This plate joins a hydraulic motor to the adapter of a winch's gearbox. Take the adapter's end face as z = 0, with the motor's mounting face at z = 25.4.

The adapter is aluminium, 141 across. It has a centring recess 90 across and 4 deep, and six M10 threads on a 116 mm circle. The motor has an SAE A face: a pilot 82.55 across and 6.35 long, and two M12 screws 106.4 apart. Its flange is 14 thick and spreads about 47 mm from the axis, more toward its two ears. A 44 mm coupling turns in the middle.

The motor's torque is 510 N m. It weighs 15 kg, is 284 long and hangs free from this plate on a truck. Depots change motors in the field, so the motor must come off without disturbing the adapter. Salt and mud reach the outside. 400 plates a year.

Motor changes mean that the M12 threads are used again and again, so I put them in ductile iron and not in the aluminium adapter. The blank is sand cast. The turned pilots keep motor and gearbox in line.

A spigot 89.94 across and 3 long centres the plate in the adapter. On the motor side a recess 82.6 across and 7.35 deep takes the pilot, with 1 mm to spare at the bottom. The 72 mm bore clears the coupling by 14 mm all round.

Six M10 screws hold the plate to the adapter. Four of their heads would lie partly under the motor's flange, so all six are sunk in wells 11 deep, with 14.4 mm of iron under the heads. The two M12 threads sit midway between wells. Each takes 510 / 0.1064 = 4.8 kN from the torque. The plate stays in place when the motor comes off.

The part in CadQuery (millimetres):

```python
"""Adapter plate."""

import cadquery as cq

CLEAR = {6: 6.6, 8: 9, 10: 11, 16: 17.5}
ADAPTER_D = 141
MOUNT_T = 25.4
ADAPTER_ROOM_D = 72
ADAPTER_BOLT_R = 58
REGISTER_D, REGISTER_L, CAP_WELL_D, CAP_WELL_L = 90, 3, 17.5, 11
SAE_PILOT_D = 82.55
SAE_PILOT_L = 6.35
SAE_BOLTS = 106.4


def steps(*rounds):
    """The outline of a stepped round from (diameter, from, to) rows."""
    return [(d / 2, z) for d, *ends in rounds for z in ends]


plate = (
    cq.Workplane("XZ")
    .polyline([
        *steps((REGISTER_D - 0.06, -REGISTER_L, 0)),
        (ADAPTER_D / 2 - 1, 0),
        *steps(
            (ADAPTER_D, 1, MOUNT_T),
            (SAE_PILOT_D + 0.05, MOUNT_T, MOUNT_T - SAE_PILOT_L - 1),
            (ADAPTER_ROOM_D, MOUNT_T - SAE_PILOT_L - 1, -REGISTER_L),
        ),
    ])
    .close()
    .revolve(360, (0, 0, 0), (0, 1, 0))
)

plate = (
    plate.copyWorkplane(cq.Workplane("XY", origin=(0, 0, MOUNT_T)))
    .polarArray(ADAPTER_BOLT_R, 0, 360, 6)  # sunk screws hold the plate to the adapter
    .cboreHole(CLEAR[10], CAP_WELL_D, CAP_WELL_L)
    .polarArray(SAE_BOLTS / 2, 90, 360, 2)
    .hole(12)
)

result = plate
```
